On top of a robot's hood, this housing covers a cable opening, stores a loose coil of cable some 140 x 105 mm and 60 mm high, and carries a steel swivel stem. From the stem's axis, the opening runs from 94 mm on the tool's side to 40 mm behind and is 68 mm wide, a 40 mm vent that must stay open is centred 127 mm towards the tool, and the hood's flat top ends 69 mm to each side and behind. The stem has a 30 mm spigot, a 48 mm flange with three M4 threads on a 39 mm circle and a fourth for an earth lug that must touch bare steel; one side wall takes three M12 fittings with 14 mm hexagons, M4 screws hold the housing to the hood, the hose may tug with 50 N, and 25 are built a year.

A closed shell with inner columns and holes on several sides would need a costly mould, which 25 a year cannot repay. I print it in PA12 powder and paint it.

It is 168 mm long, 128 mm wide and 91 mm high. The half width of 64 mm stays on the hood's flat top. The end towards the tool is hollowed by a 30 mm radius round the vent, which leaves 10 mm free. Walls are 4 mm and the roof 6 mm, so the coil has 85 mm of height.

Three columns take the M4 screws, whose heads bear on 8 mm of material at the foot and are reached from above with a long key. The stem's holes are 6.2 mm, for metal sleeves that keep screw tension off the plastic. A notch under the stem's flange lets the earth lug sit straight on steel. The three fittings are 19 mm apart, which leaves 2.8 mm between hexagons.

The model, in OpenSCAD:

```openscad
// Turret.

$fn = 192;

LINK = 350;
CLEARANCE = 4.5;  // M4
COUNTERBORE = 8;
PORT_HOLE = 12.3;
HOOD_TOP = 737;
VENT_X = 223;
TURRET_R = 64;
TURRET_L = 104;
TURRET_H = 91;
TURRET_CORNER = 38;
TURRET_NOTCH = 30;
NOTCH_FILLET = 12;
TURRET_WALL = 4;
TURRET_ROOF = 6;
TURRET_CHAMFER = 3;
TURRET_FOOT = 8;
COLUMN_R = 8;
STEM_FLANGE = 48;
// the stem's screws bear on sleeves in the turret's roof, and its earth lug lies in a notch there
SLEEVE_D = 6;
LUG_WAY_W = 16;
SWIVEL_BORE = 30;
eps = 0.01;

// the fittings in the far wall: x from the stem's axis, and height in the robot, where the hood's top is at HOOD_TOP
TURRET_PORTS = [for (x = [-9, -28, -47]) [x, 794]];
TURRET_SCREWS = [[-86, -46], [-86, 46], [57, 0]];
STEM_SCREWS = [for (a = [60, 180, 300]) 39 / 2 * [cos(a), sin(a)]];

// Points along an arc; skip leaves out that many at each end.
function arc(centre, r, from, to, skip = 0) =
    let (n = ceil(abs(to - from) / 360 * $fn))
    [for (k = [skip : n - skip])
        let (a = from + (to - from) * k / n)
        centre + r * [cos(a), sin(a)]];

// A plan with a round nose toward +x and a notch in its tail, counterclockwise.
function turret_plan(inset) =
    let (
        notch_x = VENT_X - LINK,
        corner_x = TURRET_CORNER - TURRET_L,
        corner_y = TURRET_R - TURRET_CORNER,
        fillet_x = NOTCH_FILLET - TURRET_L,
        fillet_y = sqrt(pow(TURRET_NOTCH + NOTCH_FILLET, 2) - pow(fillet_x - notch_x, 2)),
        a = atan2(fillet_y, fillet_x - notch_x)
    )
    concat(
        arc([0, 0], TURRET_R - inset, -90, 90),
        arc([corner_x, corner_y], TURRET_CORNER - inset, 90, 180),
        arc([fillet_x, fillet_y], NOTCH_FILLET - inset, 180, 180 + a),
        arc([notch_x, 0], TURRET_NOTCH + inset, a, -a, skip = 1),
        arc([fillet_x, -fillet_y], NOTCH_FILLET - inset, 180 - a, 180),
        arc([corner_x, -corner_y], TURRET_CORNER - inset, 180, 270)
    );

// The outside, chamfered round the top.
module body() {
    foot = turret_plan(0);
    top = turret_plan(TURRET_CHAMFER);
    n = len(foot);
    polyhedron(
        points = concat(
            [for (p = foot) [p[0], p[1], 0]],
            [for (p = foot) [p[0], p[1], TURRET_H - TURRET_CHAMFER]],
            [for (p = top) [p[0], p[1], TURRET_H]]
        ),
        faces = concat(
            [[for (i = [0 : n - 1]) i]],
            [for (level = [0, n], i = [0 : n - 1])
                [level + i, level + n + i, level + n + (i + 1) % n]],
            [for (level = [0, n], i = [0 : n - 1])
                [level + i, level + n + (i + 1) % n, level + (i + 1) % n]],
            [[for (i = [n - 1 : -1 : 0]) 2 * n + i]]
        ),
        convexity = 6
    );
}

// the room inside, less a column round each screw
module room() {
    translate([0, 0, -eps])
        linear_extrude(TURRET_H - TURRET_ROOF + eps, convexity = 6)
            difference() {
                polygon(turret_plan(TURRET_WALL));
                for (p = TURRET_SCREWS)
                    translate(p) circle(COLUMN_R);
            }
}

module screw_hole() {
    translate([0, 0, -eps])
        cylinder(d = CLEARANCE, h = TURRET_H + 2 * eps);
    translate([0, 0, TURRET_FOOT])
        cylinder(d = COUNTERBORE, h = TURRET_H - TURRET_FOOT + eps);
}

module roof_openings() {
    translate([0, 0, TURRET_H - TURRET_ROOF - eps])
        linear_extrude(TURRET_ROOF + 2 * eps, convexity = 6) {
            circle(d = SWIVEL_BORE + 0.5);
            for (p = STEM_SCREWS)
                translate(p) circle(d = SLEEVE_D + 0.2);
            // notch for the earth lug, which the stem's flange covers
            intersection() {
                translate([0, -LUG_WAY_W / 2]) square([STEM_FLANGE, LUG_WAY_W]);
                circle(STEM_FLANGE / 2 - 0.2);
            }
        }
}

difference() {
    body();
    room();
    for (p = TURRET_SCREWS)
        translate(p) screw_hole();
    roof_openings();
    for (p = TURRET_PORTS)
        translate([p[0], TURRET_R + eps, p[1] - HOOD_TOP])
            rotate([90, 0, 0])
                cylinder(d = PORT_HOLE, h = TURRET_WALL + 2 * eps);
}
```
